On top of a robot's turret the cables come up through the waist and leave sideways in an open trough, which this piece closes. Datum: waist axis, on the turret's flat top, y along the trough; mm.

- Opening: a round of 84, and from it a trough 82 wide toward +y
- A foam block round the conduit, 88 wide at y = 150 to 166, must be squeezed down by 18
- Flat land: 196 across round the axis, 120 wide along the trough to y = 172
- M5 threads at (60, ±50), (−58, 44) and (±51, 160)
- A motor's pad, 180 square, centred at (−77, −92) and turned 157°, rises through the land
- Along the pad's side a ledge 12 wide, level with the land, roofs the opening's edge, so that the lid beds there too
- Two leads, 13 and 7 thick, come up at (−26, 8) and (3, −7), in grommets with 1.5 of wall
- Coolant splashes from above
- 300 a year

Everything under the lid is flat and level, so a flat sheet does the job: 3 mm S235, laser-cut, tumbled and painted.

Its outline follows the land, a disc of 176 with a tail 116 wide that runs out to y = 170. That leaves 17 mm of bearing on each side of the trough for sealant. The two screws at y = 160 sit beside the foam block, where the lid has to press it down.

The motor's pad cuts into the disc. A square notch of 184 with rounded corners follows it with 2 mm of clearance, so the lid can be lifted without touching the motor's seat.

The two leads pass through closed holes of 16 and 10, their own size plus the grommets' walls. Closed holes keep the grommet's lip in the sheet all round, which an open slot would not.

The model, in build123d:

```python
"""Trough lid."""

import math
from typing import NamedTuple
from build123d import *

PITCH = {3: 0.5, 4: 0.7, 5: 0.8, 6: 1, 8: 1.25, 10: 1.5, 12: 1.75, 16: 2, 20: 2.5}
TAP_DRILL = {3: 2.5, 4: 3.3, 5: 4.2, 6: 5, 8: 6.8, 10: 8.5, 12: 10.2, 16: 14}
CLEAR = {3: 3.4, 4: 4.5, 5: 5.5, 6: 6.6, 8: 9, 10: 11, 12: 13.5, 16: 17.5, 20: 22}
X, Y, Z = Vector(1, 0, 0), Vector(0, 1, 0), Vector(0, 0, 1)


class Holes(NamedTuple):
    """Like holes in a face. kind: through, blind, tapped, tapped through, reamed, jig reamed or slot.
    head: a counterbore's size and depth, and its cone if a twist drill makes it. fine: the pitch of a fine thread."""
    plane: Plane
    spots: list
    d: float
    depth: float
    kind: str
    head: tuple = ()
    fine: float = 0

    @property
    def pitch(self):
        return self.fine or PITCH[self.d]

    @property
    def tap_drill(self):
        return self.d - self.fine if self.fine else TAP_DRILL[self.d]


def facing(way, x=0.0, y=0.0, z=0.0):
    """The plane through a point that looks along way."""
    return Plane((x, y, z), x_dir=Y if way.X else X, z_dir=way)


def polar(radius, degrees):
    return radius * math.cos(math.radians(degrees)), radius * math.sin(math.radians(degrees))


CROWN_Z = 336
WAIST_MODULE, WAIST_TEETH = 2, (22, 98)
WAIST_CENTRES = WAIST_MODULE * sum(WAIST_TEETH) / 2
WAIST_MOTOR_ANGLE = 230
WAIST_MOTOR_TURN = 157
LID_HOLES = Holes(facing(Z, z=CROWN_Z), [(60, -50), (60, 50), (-58, 44), (51, 160), (-51, 160)], 5, 10, "tapped")


class Lead(NamedTuple):
    """A motor's cable: its thickness, its place in the waist sleeve, and the angle of its notch in the retainer."""
    d: float
    lane: tuple
    notch: float


def around(centres, spots):
    return [(x + u, y + v) for x, y in centres for u, v in spots]


LID_R, LID_T, LID_TAIL = 88, 3, (58, 170)
POWER_D = 13
ELBOW_POWER_D = 11
WRIST_POWER_D = 9
SIGNAL_D = 7
ARM_LANE, CORE_R = (0, 9), 10  # the eight leads that go on to the arm: seven lie round the thickest


def core(angle):
    return around([ARM_LANE], [polar(CORE_R, angle)])[0]


LEADS = [  # each motor's power lead and encoder lead
    (Lead(POWER_D, (-18, -7), 225), Lead(SIGNAL_D, (1, -19), -45)),
    (Lead(POWER_D, (22, 3), 105), Lead(SIGNAL_D, (15, -12), 15)),
    (Lead(ELBOW_POWER_D, ARM_LANE, 195), Lead(SIGNAL_D, core(116), 45)),
    (Lead(WRIST_POWER_D, core(60), 165), Lead(SIGNAL_D, core(5), 75)),
    (Lead(WRIST_POWER_D, core(310), 135), Lead(SIGNAL_D, core(262), -75)),
    (Lead(WRIST_POWER_D, core(172), 255), Lead(SIGNAL_D, core(220), -15)),
]
LID_LANES = [(-26, 8), (3, -7)]  # the waist motor's leads, clear of the ledge
GROMMET_WALL = 1.5


def round_holes(spots, d):
    """Cuts holes in the sketch being drawn."""
    with Locations(*spots):
        Circle(d / 2, mode=Mode.SUBTRACT)


with BuildPart() as lid:
    with BuildSketch() as outline:
        Circle(LID_R)
        Rectangle(2 * LID_TAIL[0], LID_TAIL[1], align=(Align.CENTER, Align.MIN))
        with Locations(Pos(*polar(WAIST_CENTRES, WAIST_MOTOR_ANGLE)) * Rot(0, 0, WAIST_MOTOR_TURN)):
            RectangleRounded(184, 184, 18, mode=Mode.SUBTRACT)  # clears the motor's pad
        fillet(outline.vertices().group_by(Axis.Y)[-1], 6)
        round_holes(LID_HOLES.spots, CLEAR[5])
        for lead, at in zip(LEADS[0], LID_LANES):
            round_holes([at], lead.d + 2 * GROMMET_WALL)
    extrude(amount=LID_T)

result = lid.part
```
